A toy robot's hollow white arm is closed by this outer half, which a child sees and grips. Measure from the shoulder axis at the seam, x back and y up. The inner half fixes the outline there: a 26 mm disc on the axis with lugs out to x = 16.1 and y = 14.9, an upper arm with a 12.4 mm round elbow about (-11.9, -15.2), down to y = -21.4, and a forearm about y = -11 from x = -56 to -16, up to 25.6 mm high. It brings a tube on the axis, 8.2 mm outside and 4.8 mm inside, that reaches 8.2 mm past the seam; a locating hole of 2.5 mm, 4.4 mm deep, at (-11.9, -15.2); and 2.3 mm tapping screws at (-47.3, -12) and (-6.4, 3.8), which enter 6.8 and 4.8 mm. At the wrist the halves share a claw's stem, 6.4 x 4.6 mm, with a flange of 10 x 7 mm inside the cuff from x = -54.6 to -53, which must hold at a 90 N pull. Make 200,000 a year.

Both screws come from the inner side, so the visible face stays free of holes. ABS takes the screws and a child's knocks, and moulds with a good surface.

- The shell has walls of 1.2 mm, but 0.9 mm under the dimple at the elbow, and opens at the seam, where the mould parts.
- Two 4.8 mm bosses take the screws, in tapered holes 9 and 5.6 mm deep, both deeper than the screws reach.
- A 2.4 mm peg at the elbow stands 3.5 mm out and enters the locating hole.
- On the shoulder axis a 4.7 mm plug enters the tube by 2.5 mm, so the outer half also rests on the arm's axle. It is hollow, which avoids a sink mark on the disc.
- The wrist has half of a 6.6 x 4.8 mm opening, 0.2 mm over the stem. The wall round it holds back the stem's flange, which it overlaps by 1.7 mm above and below and by 1.1 mm at the side.

A raised band and a badge on the forearm, 0.3 and 0.5 mm high, are moulded in.

CAD program (FreeCAD, mm):

```python
"""Right outer arm."""

import FreeCAD as App
import Part
from FreeCAD import Vector
import math

WALL = 1.2
GAP = 0.2                   # running clearance of mouldings
DRAFT, SLIGHT = 0.7, 0.55       # on walls; on cores and ribs
PILOT = 1.85
BOSS = 4.8
LEAD_IN = 0.3
RELIEF = 0.3
FOREARM = [(-57, 10.3, 10.2), (-53, 11.2, 11.1), (-49.5, 10.9, 10.8), (-41, 12.2, 11.7), (-31, 12.8, 12), (-23, 11.4, 11), (-18.5, 9.3, 9), (-15, 6.5, 6.5)]      # x, half height, half width
FOREARM_Y, FOREARM_FULL, CUFF_X, ELBOW_X = -11, 0.74, -56, -16
DISC = [(13, 0), (12.8, 5), (11.2, 5.3), (10.9, 7), (8.8, 7.6), (8.3, 9.8, 1.3), (0, 10.4)]
LUGS, LUG_H = [(8, -1.5), (16.1, 2.2), (12.2, 11.2), (10, 11), (7.6, 12.8), (6.6, 14.6), (-4.5, 14.9), (-12.6, 8.3), (-13.4, -1)], 4.2
LUG_STEP, LUG_NOTCH = (2.5, 0.6), (54, 4)       # height and depth of the step round the lugs; direction and width of the notch between them
UPPER_ARM, UPPER_ARM_H = [(-11, -2), (-20, -6), (-20, -18), (-9, -20), (-1, -16.5, 8), (6, -9)], 3.9
ELBOW, ELBOW_R, ELBOW_H = (-11.9, -15.2), 6.2, 6.4
BADGE = (-35, -9.8, 8, 24, 6.2)     # x, y, angle, length, width
ARM_BAND = [(-52, -26), (-52, -20.6), (-45.5, -11.5), (-20.5, -8), (-20.5, -12.9), (-41.5, -15.6), (-46.5, -21), (-46.5, -26)]
ARM_SCREW = (-47.3, -12)
ARM_PEG = 2.4
DISC_SCREW, STUB_BORE, STUB_TUBE = (-6.4, 3.8), 4.8, 8.2      # a second screw, in front of the shoulder's axis; the stub runs on to the outer half
CLAW_NECK = (6.4, 4.6)


def polar(radius, angle, centre=(0, 0)):
    return centre[0] + radius * math.cos(math.radians(angle)), centre[1] + radius * math.sin(math.radians(angle))


def bearing(a, b):
    return math.degrees(math.atan2(b[1] - a[1], b[0] - a[0]))


def tan(angle):
    return math.tan(math.radians(angle))


def oblong(centre, length, width, angle=0, radius=0):
    return [(*polar(v * width / 2, angle + 90, polar(u * length / 2, angle, centre)), radius) for u, v in ((-1, -1), (1, -1), (1, 1), (-1, 1))]


def inset(points, by):
    """The outline moved inward; a point's third figure is its corner radius."""
    spots, moved = [Vector(p[0], p[1], 0) for p in points], []
    sense = math.copysign(1, sum(spots[k - 1].cross(p).z for k, p in enumerate(spots)))
    for k, p in enumerate(spots):
        a, b = (p - spots[k - 1]).normalize(), (spots[(k + 1) % len(spots)] - p).normalize()
        q = p + Vector(0, 0, sense).cross(a + b) * (by / (1 + a.dot(b)))
        radius = points[k][2] if len(points[k]) > 2 else 0
        moved.append((q.x, q.y, radius and max(radius - by * math.copysign(1, sense * a.cross(b).z), 0.15)))
    return moved


def outline(points, z=0):
    """Lines through the points, with an arc where a point has a radius."""
    spots, corners = [Vector(p[0], p[1], z) for p in points], []
    for k, p in enumerate(spots):
        a, b = (spots[k - 1] - p).normalize(), (spots[(k + 1) % len(spots)] - p).normalize()
        radius, half = points[k][2] if len(points[k]) > 2 else 0, a.getAngle(b) / 2
        if radius:
            middle = (a + b).normalize() * (radius / math.sin(half) - radius)
            corners.append([p + a * (radius / math.tan(half)), p + middle, p + b * (radius / math.tan(half))])
        else:
            corners.append([p])
    edges = []
    for k, corner in enumerate(corners):
        edges.append(Part.LineSegment(corners[k - 1][-1], corner[0]).toShape())
        if len(corner) > 1:
            edges.append(Part.Arc(*corner).toShape())
    return Part.Wire(edges)


def prism(points, start, end, draft=0.0):
    """The outline extruded from start to end along z, narrowing by the draft."""
    base = outline(points, start)
    if not draft:
        return Part.Face(base).extrude(Vector(0, 0, end - start))
    return Part.makeLoft([base, outline(inset(points, abs(end - start) * tan(draft)), end)], True, True)


def turned(profile, at=(0, 0)):
    """A profile of radius and height, revolved about z."""
    wire = outline(profile).rotated(Vector(0, 0, 0), Vector(1, 0, 0), 90)
    return Part.Face(wire).revolve(Vector(0, 0, 0), Vector(0, 0, 1), 360).translated(Vector(at[0], at[1], 0))


def post(at, d, start, end, draft=0.0, tip=0.0):
    """A round post or hole, d across at its start, narrowing by the draft, with a chamfer at its end."""
    r, way = d / 2 - abs(end - start) * tan(draft), math.copysign(tip, end - start)
    return turned([(0, start), (d / 2, start), *([(r, end - way), (r - tip, end)] if tip else [(r, end)]), (0, end)], at)


def bore(at, d, mouth, end, draft=0.0):
    """A hole with a lead-in at its mouth, narrowing by the draft."""
    way = math.copysign(LEAD_IN, end - mouth)
    return turned([(0, mouth), (d / 2 + LEAD_IN, mouth), (d / 2, mouth + way), (d / 2 - abs(end - mouth) * tan(draft), end), (0, end)], at)


def pilot(at, mouth, end):
    """The cored hole for a tapping screw."""
    return bore(at, PILOT + 0.06, mouth, end, SLIGHT)


def resampled(rows, count, columns):
    """Rows at even steps, on curves that pass through the given ones and never overshoot them."""
    steps = [math.hypot(b[0] - a[0], max(abs(b[i] - a[i]) for i in columns)) for a, b in zip(rows, rows[1:])]
    rates = [[(v - u) / h for u, v in zip(a, b)] for a, b, h in zip(rows, rows[1:], steps)]
    slopes = [rates[0], *([2 * p * q / (p + q) if p * q > 0 else 0 for p, q in zip(a, b)] for a, b in zip(rates, rates[1:])), rates[-1]]
    out = []
    for i in range(count):
        s, k = i * sum(steps) / (count - 1), 0
        while k < len(steps) - 1 and s > steps[k]:
            s, k = s - steps[k], k + 1
        t, h = s / steps[k], steps[k]
        out.append([(1 + 2 * t) * (1 - t) ** 2 * a + t * (1 - t) ** 2 * h * p + t * t * (3 - 2 * t) * b + t * t * (t - 1) * h * q
                    for a, b, p, q in zip(rows[k], rows[k + 1], slopes[k], slopes[k + 1])])
    return out


def slope(rows, k, column):
    a, b = rows[max(k - 1, 0)], rows[min(k + 1, len(rows) - 1)]
    return (b[column] - a[column]) / (b[0] - a[0])


def quarter(centre, a, b, full):
    """A quarter of a rounded section from centre + a to centre + b: 0.55 is an ellipse, 0.9 nearly square."""
    curve = Part.BezierCurve()
    curve.setPoles([centre + a, centre + a + b * full, centre + b + a * full, centre + b])
    return curve.toShape()


def forearm(depth=0.0):
    """Half a forearm, from its seam up."""
    rows, sections = resampled(FOREARM, 14, (1,)), []
    for k, (x, high, wide) in enumerate(rows):
        inward = depth * math.hypot(1, slope(rows, k, 1))
        centre, up, out = Vector(x, FOREARM_Y, 0), Vector(0, high - inward, 0), Vector(0, 0, wide - inward)
        down = Vector(0, inward - high, 0)
        sections.append(Part.Wire([quarter(centre, up, out, FOREARM_FULL), quarter(centre, out, down, FOREARM_FULL), Part.LineSegment(centre + down, centre + up).toShape()]))
    ends = [(CUFF_X + depth, -30), (ELBOW_X - depth, -30), (ELBOW_X - depth, 8), (CUFF_X + depth, 8)]
    return Part.makeLoft(sections, True, False, False, 8).common(prism(ends, -1, 14, draft=1))


def arm_body(depth):
    """Half an arm, that far under its surface."""
    disc = [(r and r - depth, z and z - depth) for r, z, *_ in DISC] if depth else DISC
    strut = oblong(polar(13, bearing((0, 0), ELBOW)), 12, 5.6, bearing((0, 0), ELBOW))
    body = turned([(0, 0), *disc])
    body = body.multiFuse([prism(inset(LUGS, depth), 0, LUG_STEP[0] - depth, draft=3), prism(inset(LUGS, depth + LUG_STEP[1]), 0, LUG_H - depth, draft=3)]).removeSplitter()
    body = body.fuse(prism(inset(UPPER_ARM, depth), 0, UPPER_ARM_H - depth, draft=3)).removeSplitter()
    body = body.fuse(prism(inset(strut, depth), 0, ELBOW_H - 0.5 - depth, draft=3)).removeSplitter()
    body = body.fuse(post(ELBOW, 2 * (ELBOW_R - depth), 0, ELBOW_H - depth, draft=2, tip=0.5)).removeSplitter()
    return body.fuse(forearm(depth)).removeSplitter()


def wrist_notch():
    return prism(oblong((CUFF_X, FOREARM_Y), 5, CLAW_NECK[0] + GAP), -1, (CLAW_NECK[1] + GAP) / 2)


def arm_half():
    """The outer half of an arm, from its seam up."""
    disc = turned([(0, 0), *((r and r - WALL / 2, z and z - WALL / 2) for r, z, *_ in DISC)])
    x, y, angle, length, width = BADGE
    half = arm_body(0)
    half = half.fuse(forearm(-RELIEF).common(prism(ARM_BAND, 0, 14))).removeSplitter()
    half = half.cut(prism(oblong(polar(15, LUG_NOTCH[0]), 6, LUG_NOTCH[1], LUG_NOTCH[0]), LUG_H - RELIEF, LUG_H + 1).cut(turned([(0, 0), *DISC])))
    half = half.cut(post(ELBOW, 7.6, ELBOW_H + 1, ELBOW_H - RELIEF, draft=20))
    badge = prism(oblong((x, y), length, width, angle, width / 2 - 0.05), 3, 14)
    half = half.fuse(forearm(-RELIEF - GAP).common(badge)).removeSplitter()
    half = half.cut(arm_body(WALL))
    half = half.cut(wrist_notch())
    # bosses and pegs
    half = half.multiFuse([post(ARM_SCREW, BOSS, 0, 14, draft=-DRAFT).common(forearm(WALL / 2)), post(DISC_SCREW, BOSS, 0, 14, draft=-DRAFT).common(disc)]).removeSplitter()
    half = half.cut(pilot(ARM_SCREW, 0, 9)).cut(pilot(DISC_SCREW, 0, 5.6))
    half = half.multiFuse([
        post(ELBOW, 3.4, 0, ELBOW_H - 1, draft=-DRAFT),
        post(ELBOW, ARM_PEG, 0, -3.5, tip=LEAD_IN),
        post((0, 0), STUB_BORE - GAP / 2, STUB_TUBE + 1.2, STUB_TUBE - 2.5, tip=LEAD_IN),
    ]).removeSplitter()
    half = half.cut(post((0, 0), STUB_BORE - 2.4, STUB_TUBE - 2.5, STUB_TUBE + 0.8, draft=DRAFT))
    return half.removeSplitter()


result = arm_half().mirror(Vector(0, 0, 0), Vector(0, 0, 1))
Part.show(result)
```
